- Job: steers fan air through a 2U server's heat sinks and memory; carries the free ends of three PCIe cards.
- Datum, mm: x chassis centre, y front edge, z stand-off tops.
- Chassis sides 428 apart. Notches 2.5 deep, floors z 58: left y 45.5–63.5, 81.5–109.5, 134.5–146.5; right 19.5–36.5, 49.5–67.5, 97.5–115.5. Guide slots, 3 wide, below: left y 54, 85, 106; right 23, 66, 114.
- Stand-offs: x −52, 59; y 102.
- Heat sinks 78 wide: x −97, 102.5; y 75–145; top z 20. Memory top z 19; middle modules (x −8 to 46) reach y 165.
- Cards: 1.57 thick, 111.15 wide over the contacts; ends 98.4 wide, centred x −135, 1, 141; y 99; underside z 44.3, parts hanging 14.5.
- Locks: T-stems 2.1 × 15.3 at the foot, 2.7 × 15.9 at z 58, sliding 12 upright at y 102, x −67 (two) and 73. Pressed down, a nose drops 1.5 behind the card's near edge, and a tooth 3.6 wide snaps in under z 51, 17.35 behind the stem's middle (ahead of it for the left card). A tongue in the stem stops the lift under z 54.
- 15 N on each card; V-0; air 50 °C.
- 100,000 a year, cheaply tooled.

The sinks end at z 20 and the card parts hang to 29.8, so the deck goes between them, at z 22 to 24; ahead of y 95 it is 0.5 thicker, down to z 21.5, still 1.5 above the sinks. Ahead of it the skin rises to z 64 to take in the fans' air. Lane walls hang to z 0 on both sides of each sink, and a tongue covers the long middle modules.

The lugs rest in the chassis notches. Two pillars in the inner lane walls land on the stand-offs, because the cards load the middle of a 432 mm span. Towers with T-grooves take the lock stems; the left one holds a lock on each side. Each card lies on a ledge at either edge, with a finger over the far one.

It is one moulding in PC-ABS V0. To save slides, the core rises through the deck under every finger and window, which leaves eight small holes. The deep fins are 2.4 mm thick at the root and draw down to 1.2 mm at the tip. The two ribs on the right end wall, at y 66 and 114, thin to 0.9 mm at the foot, so the grade must hold V-0 at 0.9 mm.

The part in build123d (millimetres):

```python
"""Shroud."""

from math import radians, tan
from build123d import *

HALF, DEPTH, TOP, DECK = 213, 148, 64, 24
WALL, FIN, RIB = 2, 2.4, 2  # fins and ribs at their roots
DRAFT, ROOF_DRAFT, SHUT = 0.55, 1, 3  # SHUT: where steel shuts on steel
FAR, CORE_TIP = 300, 1.8  # CORE_TIP: the steel that pierces a tower or a keeper
RAIL, LIP, EDGE_R, CORNER = 23, 8, 1, (2.5, 6)
ROOFS, ROOF_REAR, EAR = ((-141, -52), (57.5, 145)), 70, (11, 7)
CENTRE_FOOT, END_FOOT = 63, 78  # where the ramps reach the deck
CHANNEL, CHANNEL_FLOOR = (-15, 23), 46
BRIDGE = (35, 41)  # y and lower edge of a rib that carries the rail's load under the channel, above the vents
CHORD = (0.5, 95)  # behind the step the deck is so much thicker, as far back as this
VENT, VENT_AT, VENT_PITCH, VENTS = (8, 7), (2, 50), 15, 6
CROSS_RIB, POCKET_RIBS = 38, (-160, 168)
LABELS, LABEL_DEPTH = ((-165, -97, 82, 122), (-19, 34, 78, 121), (-3, 33, 156, 166)), 0.4
TONGUE, TONGUE_REAR, TONGUE_R = (-12, 50), 199, 3
SKIRT, DEEP_SKIRT = 14, 172  # its right side is at full depth as far back as DEEP_SKIRT
TONGUE_RIBS = ((-10.5, CENTRE_FOOT), (48.5, 106))  # x, front end: the skirt's sides run on under the deck, between the memory modules
TONGUE_HOLES = ((16, 181, 4.5), (15, 152, 2))  # x, y, diameter
RIMS = (-203, 208)  # inner edges
LUG, LUG_DROP, PEG_DROP = 3, 6, 10
LEFT_LUGS, RIGHT_LUGS = ((46, 63), (82, 109), (135, 146)), ((20, 36), (50, 67), (98, 115))
RIGHT_RIBS, PEGS = (66, 114), (23, 83, 129)
LEFT_RIBS = (54, 85, 106, 121)
END_BOTTOM, END_STEP = 7, (9, 33)  # the right wall's lower edge, and its front step
LEFT_END, LEFT_ARM, NOTCH_R = 126, 7, 3  # behind the left wall only its rim runs on
ARM_RIB = -210  # under that rim
APRON, APRON_BOTTOM, APRON_CHAMFER = -209, 40, (11, 4)
OUTER_FIN, OUTER_BOTTOM, TIP_R = -190, 11, 2
LANE_WALLS = ((-142, -1), (-52, 18), (59, 16), (146, 26))  # x, front edge
FUNNELS = ((-37, 1, 21, 0), (37, 1, 20, 3), (163, 1, 29, 0))  # mouth x and y, the y where each meets its lane wall, lower edge
BEADS, BEAD = ((LANE_WALLS[0][0], 17), (LANE_WALLS[0][0], 30), (LANE_WALLS[2][0], 28)), 4.5
PILLAR = 5  # in the lane wall beside each tower; it lands on a stand-off of the system board, the maker's own
CARD, CARD_END, CARD_PLAY, CARD_SLOT, CARD_PITCH = 111.15, 98.4, 0.4, 1.8, 20.32
BARE, LOCK_GRIP, LEAD_IN = 5, 4, 1  # all that holds a card lies in the bare strip along its end and its edges
GUIDE_Y, GUIDE_RIB_PITCH, GUIDE_END = 96, 9, 108
FENCE_Y, FINGER_Y, GUIDE_LEDGE_Y = 92, 101, 106  # finger and ledge are staggered
BUTTRESS = (8, 5, 4)  # foot, shoulder, chamfer
LEFT_BLADE, RIGHT_BLADE, BLADE_NOTCH, BLADE_RIBS = 126, 129, 8, (132.5, 141)
LONE_BLADE = 3.2  # the left one has no ribs
TOWERS, TOWER_Y, TOWER_TOP = (-67, 73), 102, 56.5
TOWER_X, POST_Y, POST, MOUTH_Y = 5.6, 10, 2.2, 5.3
WINDOW_Y, WINDOW_TOP = 5.4, 54
LOCKS = ((TOWERS[0], 1), (TOWERS[1], 1), (TOWERS[0], -1))  # tower, the card's side
HEAD_Z = (58, 61.3)
PLAY = 0.25
LATCH_PLAY = 0.2
GROOVE = 2.4
ARM_Y = 16
CATCH = 51
TOOTH_WIDTH = 3.6
TOOTH_PLAY = 0.4
KEEPER_X = (11, 9)  # at its foot and its top
NOSE_DROP = 1.5  # the nose drops behind the card's edge, past the ledge's top
LEDGE_FOOT, GUSSET = 5, 8  # a ledge spreads to both sides and to the front
BRACKET = (56, 4)  # behind the roofs, out to the towers and ledges: top at the roof, height at the tip
ROOT, LEDGE = TOP - WALL / 2, DECK + CARD_PITCH
SPAN = TOWER_X + CARD_PLAY + CARD + FIN / 2
GUIDES = ((TOWERS[0] - SPAN, 1, LEDGE + 6), (TOWERS[0] + SPAN, -1, TOP), (TOWERS[1] + SPAN, -1, TOP))  # x, the card's side, top of the finger
EDGE = TOWER_X + CARD - CARD_END + CARD_PLAY / 2  # the nose's shoulder, behind a seated card's edge
REACH = EDGE + LOCK_GRIP
STEM_X = (POST + GROOVE) / 2
LEDGES = [x + side * (EDGE + LOCK_GRIP / 2) for x, side in LOCKS]
KEEPER_Y = ARM_Y + PLAY + POST / 2
KEEPER_TOP = HEAD_Z[0] - LATCH_PLAY


def lean(height, angle=DRAFT):
    return height * tan(radians(angle))


def level(z):
    return Plane.XY.offset(z)


def along(x):
    return Plane.YZ.offset(x)


def across(y):
    return Plane.XZ.offset(-y)


def panel(u0, u1, v0, v1):
    return [(u0, v0), (u1, v0), (u1, v1), (u0, v1)]


def prism(plane, outline, reach, taper=DRAFT, inset=0, corner=0):
    """An outline drawn out of its plane, narrowing by the taper."""
    way = plane.z_dir * (1 if reach > 0 else -1)
    with BuildPart() as part:
        with BuildSketch(plane) as sketch:
            Polygon(*outline, align=None)
            if inset:
                offset(amount=-inset, kind=Kind.INTERSECTION)
            if corner:
                fillet(sketch.vertices(), corner)
        extrude(amount=abs(reach), dir=way)
        if taper:
            draft([f for f in part.faces() if abs(f.normal_at().dot(way)) < 1e-6], Plane(plane.origin, z_dir=way), taper)
    return part.part


def web(plane, outline, thickness, root, corner=0):
    """An upright wall, thickest at the height root; corner rounds the ends of its free edge."""
    rises = min(z for _, z in outline) >= root
    with BuildPart() as part:
        with BuildSketch(plane):
            Polygon(*outline, align=None)
        extrude(amount=thickness / 2, both=True)
        draft([f for f in part.faces() if abs(f.normal_at().Z) < 1e-6], Plane((0, 0, root), z_dir=(0, 0, 1 if rises else -1)), DRAFT)
        if corner:
            fillet(part.edges().group_by(Axis.Z)[-1 if rises else 0].sort_by(SortBy.LENGTH)[:2], corner)
    return part.part


def at_lock(x, side):
    return Location((x, TOWER_Y, 0), (0, 0, 0 if side > 0 else 180))


def relief(inset=0):
    """All that lies under the top skin, inset from its outer face and running on past the shroud's edges."""
    with BuildPart() as part:
        add(prism(level(DECK - inset), panel(-FAR, FAR, -FAR, FAR), -FAR, 0))
        bays = (-FAR, ROOFS[0][0] + inset + 0.5, ROOFS[1][1] - inset - 0.5, FAR)
        for x0, x1, foot in zip(bays, bays[1:], (END_FOOT, CENTRE_FOOT, END_FOOT)):
            ramp = [(-FAR, 0), (RAIL + (foot - RAIL) * TOP / (TOP - DECK), 0), (RAIL, TOP), (-FAR, TOP)]
            add(prism(along(x0), ramp, x1 - x0, 0, inset))
        for x0, x1 in ROOFS:
            tip = ROOF_REAR + EAR[1]
            roof = [(x0, 0), (x1, 0), (x1, tip), (x1 - EAR[0], ROOF_REAR), (x0 + EAR[0], ROOF_REAR), (x0, tip)]
            add(prism(level(TOP - inset), roof, -TOP, -ROOF_DRAFT, inset))
        for side, rim in zip((-1, 1), RIMS):
            rear = DEPTH + 2 * inset - 1
            end = [(0, 0), (rear + lean(DECK, SHUT), 0), (rear - lean(TOP - DECK, SHUT), TOP - inset), (0, TOP - inset)]
            add(web(along(side * FAR), end, 2 * (FAR - abs(rim) - inset + lean(TOP)), 0))
        add(prism(level(TOP + 1), panel(*CHANNEL, -2 * FAR, CENTRE_FOOT), CHANNEL_FLOOR - inset - TOP - 1, SHUT, -inset), mode=Mode.SUBTRACT)
    return part.part


def plan():
    """The shroud's outline, drafted from the top edge down."""
    left = [p for y0, y1 in LEFT_LUGS for p in panel(-HALF, -HALF - LUG, y0, y1)]
    right = [p for y0, y1 in RIGHT_LUGS for p in panel(HALF, HALF + LUG, y0, y1)]
    rear = [(HALF, DEPTH), (TONGUE[1], DEPTH), (TONGUE[1], TONGUE_REAR), (TONGUE[0], TONGUE_REAR), (TONGUE[0], DEPTH), (-HALF, DEPTH)]
    corner = [(HALF - CORNER[0], 0), (HALF - CORNER[0], CORNER[1]), (HALF, CORNER[1])]
    front = [(-x, y) for x, y in corner[::-1]] + corner
    with BuildPart() as part:
        add(prism(level(TOP + 1), front + right + rear + left[::-1], -TOP - 2))
        uprights = part.edges().filter_by_position(Axis.Z, 0, TOP)
        fillet(uprights.filter_by_position(Axis.Y, DEPTH - 1, FAR).filter_by_position(Axis.X, TONGUE[0] - 1, TONGUE[1] + 1), TONGUE_R)
    return part.part


def fins():
    """The walls of the two processor lanes with their funnels, beads and pillars, what stiffens the skin between them, and the outer fin."""
    first, *inner, last = (x for x, _ in LANE_WALLS)
    with BuildPart() as part:
        for x, y in LANE_WALLS:
            add(web(along(x), panel(y, DEPTH - WALL, 0, ROOT), FIN, ROOT, TIP_R))
        for (x0, y0, y1, bottom), (x1, _) in zip(FUNNELS, LANE_WALLS[1:]):
            run = Vector(x1 - x0, y1 - y0)
            add(web(Plane((x0, y0, 0), x_dir=run, z_dir=run.cross(Vector(0, 0, 1))), panel(0, run.length, bottom, ROOT), FIN, ROOT))
        for x, y in BEADS:
            add(web(across(y), panel(x - BEAD / 2, x + BEAD / 2, 0, ROOT), FIN, ROOT))
        for x in inner:
            add(web(across(TOWER_Y), panel(x - PILLAR / 2, x + PILLAR / 2, 0, DECK), RIB, DECK))
        add(web(across(BRIDGE[0]), panel(*inner, BRIDGE[1], ROOT), RIB, ROOT))
        for sides, front in ((inner, CENTRE_FOOT - WALL / 2), ((first, last), ROOF_REAR + EAR[1] + 1)):
            add(prism(level(DECK - WALL / 2), panel(*sides, front, CHORD[1]), -WALL / 2 - CHORD[0], 0))
        add(web(along(OUTER_FIN), panel(-1, DEPTH - WALL, OUTER_BOTTOM, ROOT), FIN, ROOT, TIP_R))
    return part.part


def outer_walls():
    """Front lip, apron, and the end walls with their lugs, ribs and pegs. What stands on the outline is drawn double and trimmed by it."""
    left, right = RIMS[0] - WALL / 2, RIMS[1] + WALL / 2
    (step, low), (run, rise) = END_STEP, APRON_CHAMFER
    apron = [(APRON, APRON_BOTTOM), (OUTER_FIN - run, APRON_BOTTOM), (OUTER_FIN, APRON_BOTTOM + rise), (OUTER_FIN, ROOT), (APRON, ROOT)]
    right_wall = [(-1, low), (step, low), (step, END_BOTTOM), (DEPTH + 1, END_BOTTOM), (DEPTH + 1, ROOT), (-1, ROOT)]
    peg = [(right, TOP - PEG_DROP - LUG), (HALF + LUG / 2, TOP - PEG_DROP), (HALF + LUG / 2, ROOT), (right, ROOT)]
    with BuildPart() as part:
        add(web(across(0), panel(-HALF - 1, HALF + 1, TOP - LIP, ROOT), 2 * WALL, ROOT))
        add(web(across(0), apron, 2 * WALL, ROOT))
        add(web(along(left), panel(-1, END_FOOT, APRON_BOTTOM, ROOT), FIN, ROOT))
        add(web(along(right), right_wall, FIN, ROOT, TIP_R))
        add([web(across(y), peg, RIB, ROOT) for y in PEGS])
        add(web(along(ARM_RIB), panel(LEFT_RIBS[-2], DEPTH - WALL, TOP - LEFT_ARM, ROOT), RIB, ROOT))
        for side, x, lugs, ribs, bottom in ((-1, left, LEFT_LUGS, LEFT_RIBS, APRON_BOTTOM), (1, right, RIGHT_LUGS, RIGHT_RIBS, END_BOTTOM)):
            tip = side * (HALF + LUG)
            rib = [(x, bottom), (x + side * FIN / 2, bottom), (tip - side, TOP - LUG_DROP), (tip - side, ROOT), (x, ROOT)]
            add([web(along(tip), panel(y0 - 1, y1 + 1, TOP - LUG_DROP, ROOT), 2 * WALL, ROOT) for y0, y1 in lugs])
            add([web(across(y), rib, RIB, ROOT) for y in ribs])
    return part.part


def skirt():
    """Along both sides of the tongue, and open at the rear for the air."""
    (x0, x1), rear = TONGUE, TONGUE_REAR
    with BuildPart() as part:
        add(prism(level(DECK), panel(x0, x1, DEPTH, rear + 1), -SKIRT))
        add(prism(level(DECK), panel(x0 + FIN, x1 - FIN, DEPTH - 1, FAR), -SKIRT, -DRAFT), mode=Mode.SUBTRACT)
        add(web(along(x1 - FIN / 2), panel(DEPTH, DEEP_SKIRT, 0, DECK), FIN, DECK))
        add([web(along(x), panel(y, DEPTH + WALL, DECK - SKIRT, DECK), RIB, DECK) for x, y in TONGUE_RIBS])
    return part.part


def room():
    """The air space under the skin, with all that hangs from the skin left standing in it."""
    with BuildPart() as part:
        add(relief(WALL))
        for hanging in (fins(), outer_walls(), skirt()):
            add(hanging, mode=Mode.SUBTRACT)
    return part.part


def buttress(x, y):
    foot, shoulder, chamfer = BUTTRESS
    way = 1 if x > 0 else -1
    return web(across(y), [(x, DECK), (x + way * foot, DECK), (x + way * shoulder, TOP - chamfer), (x + way, TOP), (x, TOP)], RIB, DECK)


def guide(x, side, top):
    """A wall with a ledge under the card's edge and a finger over it."""
    tip, over = x + side * (FIN / 2 + BARE), LEDGE + CARD_SLOT
    ledge = [(x, DECK), (tip, DECK), (tip, LEDGE - LEAD_IN), (tip - side * LEAD_IN, LEDGE), (x, LEDGE)]
    with BuildPart() as part:
        add(web(along(x), panel(RAIL - 1, GUIDE_END, DECK, TOP), FIN, DECK))
        add([buttress(x, GUIDE_Y + k * GUIDE_RIB_PITCH) for k in (-1, 0, 1)])
        add(web(across(GUIDE_LEDGE_Y), ledge, RIB, DECK))
        add(web(across(FINGER_Y), panel(x, tip, over, top), WALL, over))
        if top == TOP:
            add(web(across(FENCE_Y), panel(x, tip, DECK, TOP), RIB, DECK))
    return part.part


def tower():
    """An upright with a T-groove for a lock in each side."""
    web_x, lip_x, post_y = POST / 2, POST / 2 + GROOVE, POST_Y - POST
    quarter = [(web_x, post_y), (lip_x, post_y), (lip_x, MOUTH_Y), (TOWER_X, MOUTH_Y), (TOWER_X, POST_Y)]
    half = quarter + [(-x, y) for x, y in quarter[::-1]]
    return prism(level(DECK), half + [(-x, -y) for x, y in half], TOWER_TOP - DECK)


def keeper():
    """The wall that a lock's tooth snaps into and its tab bears on, tied to the tower; and the ledge under the card's end."""
    wall = [(-POST / 2, DECK), (KEEPER_X[0], DECK), (KEEPER_X[1], KEEPER_TOP), (-POST / 2, KEEPER_TOP)]
    inner = EDGE + CARD_PLAY / 2
    ledge = [(inner - LEDGE_FOOT, DECK), (REACH + LEDGE_FOOT, DECK), (REACH, LEDGE), (inner, LEDGE), (inner, LEDGE - 2 * NOSE_DROP)]
    with BuildPart() as part:
        add(web(across(KEEPER_Y), wall, POST, DECK))
        add(web(along(0), panel(POST_Y - 1, KEEPER_Y, DECK, TOWER_TOP), POST, DECK))
        add(web(across(0), ledge, RIB, DECK))
    return part.part


def bracket(x):
    """Ties what stands over a processor lane to the roof's rear wall."""
    top, tip = BRACKET
    return web(along(x), [(ROOF_REAR - 1, DECK), (TOWER_Y, DECK), (TOWER_Y, DECK + tip), (ROOF_REAR - 1, top)], RIB, DECK)


def gusset(x):
    """Props a ledge from the front, beyond the card's end."""
    return web(along(x), [(TOWER_Y - GUSSET, DECK), (TOWER_Y, DECK), (TOWER_Y, LEDGE - LEAD_IN), (TOWER_Y - RIB, LEDGE - LEAD_IN)], RIB, DECK)


def shut_offs():
    """Openings that run up through the deck, under every overhang, so that the mould needs no slide."""
    def opening(top, *sides):
        return prism(level(top), panel(*sides), DECK - WALL - CHORD[0] - top, -SHUT)

    def under_finger(x, side):
        tip, over = x + side * (FIN / 2 + BARE), LEDGE + CARD_SLOT
        lead_in = [(x, over), (tip - side * LEAD_IN, over), (tip + side * LEAD_IN, over + 2 * LEAD_IN), (x, over + 2 * LEAD_IN)]
        blade = opening(over + LEAD_IN, x + side * (FIN / 2 - PLAY), tip + side * PLAY, FINGER_Y - WALL / 2, FINGER_Y + WALL / 2)
        wall = web(along(x), panel(0, DEPTH, 0, TOP), WALL, TOP)  # along the wall the steel leans by the draft only
        return blade - prism(across(FAR), lead_in, FAR, 0) - wall

    fingers = [under_finger(x, side) for x, side, _ in GUIDES]
    windows = [Pos(x, TOWER_Y) * opening(WINDOW_TOP, -CORE_TIP / 2, CORE_TIP / 2, -WINDOW_Y, WINDOW_Y) for x in TOWERS]
    catch = opening(CATCH, STEM_X - TOOTH_PLAY, STEM_X + TOOTH_WIDTH + TOOTH_PLAY, KEEPER_Y - CORE_TIP / 2, KEEPER_Y + CORE_TIP / 2)
    under_arm = opening(TOP - LEFT_ARM, -FAR, RIMS[0] + PLAY, LEFT_END, DEPTH - 1)
    under_arm = under_arm.fillet(NOTCH_R, [under_arm.edges().group_by(Axis.Z)[-1].sort_by(Axis.Y)[0]])
    return [*fingers, *windows, *(at_lock(*lock) * catch for lock in LOCKS), under_arm]


(left, _, _), (centre, _, _), (right, _, _) = GUIDES
with BuildPart() as shroud:
    add(relief())
    add(plan(), mode=Mode.INTERSECT)
    fillet(shroud.edges().group_by(Axis.Z)[-1].group_by(Axis.Y)[0], EDGE_R)
    # Ribbed pockets
    for x0, x1 in ((RIMS[0], ROOFS[0][0]), (centre + 1, ROOFS[1][0]), (ROOFS[1][1], RIMS[1])):
        add(web(across(CROSS_RIB), panel(x0 - 1, x1 + 1, DECK, TOP), RIB, DECK))
    add([web(along(x), [(RAIL - 1, DECK), (END_FOOT + 2 * WALL, DECK), (CROSS_RIB, TOP), (RAIL - 1, TOP)], RIB, DECK) for x in POCKET_RIBS])
    # Card guides, and the blades that run on from the outer two
    add([guide(*g) for g in GUIDES])
    lone = along(left - (LONE_BLADE - FIN) / 2)
    add(web(lone, panel(GUIDE_Y + GUIDE_RIB_PITCH, LEFT_BLADE + 2 * WALL, DECK, TOP - BLADE_NOTCH), LONE_BLADE, DECK))
    add(web(lone, panel(LEFT_BLADE, DEPTH - 0.5, DECK, TOP), LONE_BLADE, DECK, TIP_R))
    add(web(along(right), panel(RIGHT_BLADE, DEPTH - 0.5, DECK, TOP), FIN, DECK, TIP_R))
    add([buttress(right, y) for y in BLADE_RIBS])
    add([Pos(x, TOWER_Y) * tower() for x in TOWERS])
    add([at_lock(*lock) * keeper() for lock in LOCKS])
    add([bracket(x) for x in (*TOWERS, *LEDGES[1:])] + [gusset(x) for x in LEDGES])
    add(room(), mode=Mode.SUBTRACT)
    add(shut_offs(), mode=Mode.SUBTRACT)
    # Openings that bleed air onto the cards, holes in the tongue, label fields
    with BuildSketch():
        with Locations(VENT_AT), GridLocations(VENT_PITCH, 0, VENTS, 1):
            RectangleRounded(*VENT, EDGE_R)
        for x, y, d in TONGUE_HOLES:
            with Locations((x, y)):
                Circle(d / 2)
    extrude(amount=TOP, mode=Mode.SUBTRACT)
    add([prism(level(DECK), panel(*field), -LABEL_DEPTH, 0) for field in LABELS], mode=Mode.SUBTRACT)

result = shroud.part
```
